- Opens and shuts the filling throat over one pocket of a pill wheel; slides 25 mm in +x.
- Datum: x from the throat's middle, y above the wheel axis, z rearward from the drive motor's mounting face.
- Throat: 14.8 mm wide, z 19 to 44.
- It slides between lands at y 82.8 and a chute's underside at y 85.1; side walls at x ±36.3, rear wall at z 49.1 with corners of radius 4, front guide at z 4.05 from x -6.5 to 6.5.
- The lands run from z 15.5 to 44.7 only. Their y is that of their front end; they fall 0.6° to the rear.
- Pinion: 18 teeth, module 0.8, centre (0, 74.2), z 4.2 to 9.2. It gives 5.5 N.
- Frame floor, z 0 to 2.5, has a slot from x -36 to 36 that limits the travel. An end switch lies ahead of it at each end, 0.75 N to press.
- A 3.2 mm dog on the removable store must be carried along. Shut, it stands at (-12.5, 82.3), z 45.6 to 48.4. It enters from the rear and moves on an arc of radius 83.2.
- Food contact; 20,000 a year.

Only about 2 mm of height is free, so plate, rack and switch fingers become one acetal moulding that slides without grease near the pills.

The plate is 47 mm long. Its window, 15.6 x 26 mm, sits 25 mm to one side of the throat when shut and comes under it with 0.4 mm to spare at each side. The plate clears the chute by 0.2 mm.

A stroke of 25 mm uses ten teeth of 2.5 mm pitch; fourteen leave two spare at each end. A thin wall behind the teeth keeps the pinion on its shaft.

Two fingers reach forward through the frame's slot. They press the end switches and then lie on the slot's ends, so the stops are moulded in.

The dog's slot is 3.5 mm wide, flared at the rear so that the store finds it. It runs through the plate's full height, because the dog rises nearly 1 mm in mid-stroke.

CAD program (CadQuery, mm):

```python
"""Fill shutter, drawn shut. Its z is the brief's plus 46: the drive motor's mounting face lies at FLOOR."""

import math
import cadquery as cq

DRAFT = 0.6
SLOPE = math.tan(math.radians(DRAFT))
PLAY = 0.3
FLOOR = 46
GEAR_MODULE = 0.8
BACKLASH = 0.22
TEETH_FRONT = 50.2
PINION_BACK = 55.2
INLET = 7.6
LAND_FRONT = 61.5
STROKE, SHUTTER_LEFT, SHUTTER_BACK, SHUTTER_TOP, RACK_Y, LAND_Y = 25, -36, 95, 84.9, 81.4, 82.8
CHUTE_Y = 85.1
THROAT_Z = (65, 90)
DOG_R, DOG_D, DOG_Z = 83.2, 3.2, (91.6, 94.4)  # the fill shutter takes the store along by this dog
DOG = cq.Vector(-STROKE / 2, math.sqrt(DOG_R**2 - (STROKE / 2) ** 2), 0)


def slab(x, y, z):
    size = [b - a for a, b in (x, y, z)]
    return cq.Workplane("XY").box(*size, centered=False).translate((x[0], y[0], z[0]))


front, right, step = TEETH_FRONT, -SHUTTER_LEFT - STROKE, math.pi * GEAR_MODULE
under = lambda z: LAND_Y + 0.2 - (z - LAND_FRONT) * SLOPE
flank, root, tip = math.tan(math.radians(20)), RACK_Y + 1.25 * GEAR_MODULE, RACK_Y - GEAR_MODULE
half = lambda y: step / 4 - BACKLASH / 4 + (y - RACK_Y) * flank
teeth = [((k + 0.5) * step + side * half(y), y) for k in range(-12, 2) for side, y in ((-1, root), (-1, tip), (1, tip), (1, root))]

shutter = (
    cq.Workplane("YZ", origin=(SHUTTER_LEFT, 0, 0))
    .polyline([(under(front), front), (SHUTTER_TOP, front), (SHUTTER_TOP, SHUTTER_BACK), (under(SHUTTER_BACK), SHUTTER_BACK)])
    .close()
    .extrude(right - SHUTTER_LEFT)
    .faces(">Z")
    .edges("|Y")
    .fillet(4)
)

rack = (
    cq.Workplane("XY", origin=(0, 0, TEETH_FRONT))
    .polyline([*teeth, (teeth[-1][0], LAND_Y + 1), (teeth[0][0], LAND_Y + 1)])
    .close()
    .extrude(PINION_BACK + PLAY - TEETH_FRONT)
)
shutter = shutter.union(rack)
shutter = shutter.union(
    slab((teeth[0][0], teeth[-1][0]), (tip, LAND_Y + 1), (PINION_BACK + PLAY, PINION_BACK + PLAY + 1.2))
)  # keeps the pinion on its shaft
shutter = shutter.cut(
    slab((-STROKE - INLET - 0.2, -STROKE + INLET + 0.2), (RACK_Y, CHUTE_Y), (THROAT_Z[0] - 0.5, THROAT_Z[1] + 0.5))
)

fork, notch = DOG_D / 2 + 0.15, DOG_Z[0] - 0.7  # for the store's dog, which comes in from the rear
shutter = shutter.union(
    slab((DOG.x - fork - 2, DOG.x + fork + 2), (DOG.y - 1, SHUTTER_TOP), (notch + 0.4, SHUTTER_BACK))
)
mouth = [(fork, notch), (fork, SHUTTER_BACK - 1.2), (fork + 1, SHUTTER_BACK)]
shutter = shutter.cut(
    cq.Workplane("ZX", origin=(0, RACK_Y - 2, 0))
    .polyline([(z, DOG.x + side * x) for side in (1, -1) for x, z in mouth[::side]])
    .close()
    .extrude(10)
)

for x in (SHUTTER_LEFT, right - 4):  # fingers for the end switches
    shutter = shutter.union(slab((x, x + 4), (SHUTTER_TOP - 2.4, SHUTTER_TOP), (FLOOR - 5, front + 1)))

result = shutter
```
